Under a laboratory robot's milled deck, 484 × 316 mm, this part closes the cable channels, carries a junction board and passes the stage's weight of about 14 kg to four rubber feet, 20 mm across and 3 mm high, at (±215, 25) and (±215, 290) from the middle of the deck's front edge. The deck offers M3 threads, 7 mm deep, at (0 and ±170, 10) and (−210, 0 and 160, 307), and the board's four M3 mounting points lie at x −173 and −77, y 286 and 300. It comes off for service, may meet spilt salt solution, and is needed 25 times a year.

A flat sheet does all three jobs, so it is laser cut from 2 mm aluminium 5052-H32 and anodised. Each foot carries about 35 N on average and stands where the solid deck backs the sheet, apart from a screw hole, so bending does not set the thickness.

The outline is 483 × 315 mm, half a millimetre inside the deck all round, so it never stands proud. Six 3.4 mm holes take button-head M3 screws. Their heads stick out about 1.7 mm below, less than the 3 mm feet, and countersinks are not needed.

Four 4.2 mm holes take self-clinching standoffs for the board. The board then comes away with the cover, and its sockets can be reached with the cover off.

The model, in CadQuery:

```python
"""Base cover."""

import cadquery as cq

CLEAR = {2: 2.4, 2.5: 2.9, 3: 3.4, 4: 4.5, 5: 5.5, 6: 6.6}
SHEET = 2
CLINCH_HOLE = {3: 4.2, 4: 5.4}
BASE_W = 484
BASE_D = 316
COVER_SCREWS = [(x, 10) for x in (-170, 0, 170)] + [(x, 307) for x in (-210, 0, 160)]
BAY_X = -125
BAY_WALL = 5
BOARD_HOLES = [(x, y) for x in (-48, 48) for y in (-10, -24)]
BASE_BOARD_Y = BASE_D - BAY_WALL - 1

cover = (
    cq.Workplane("XY")
    .center(0, BASE_D / 2)
    .rect(BASE_W - 1, BASE_D - 1)
    .extrude(SHEET)
    .edges("|Z")
    .fillet(2)
)
cover = cover.cut(
    cq.Workplane("XY").pushPoints(COVER_SCREWS).circle(CLEAR[3] / 2).extrude(SHEET)
)
cover = cover.cut(
    cq.Workplane("XY")
    .pushPoints([(BAY_X + x, BASE_BOARD_Y + y) for x, y in BOARD_HOLES])
    .circle(CLINCH_HOLE[3] / 2)  # self-clinching standoffs M3
    .extrude(SHEET)
)

result = cover
```
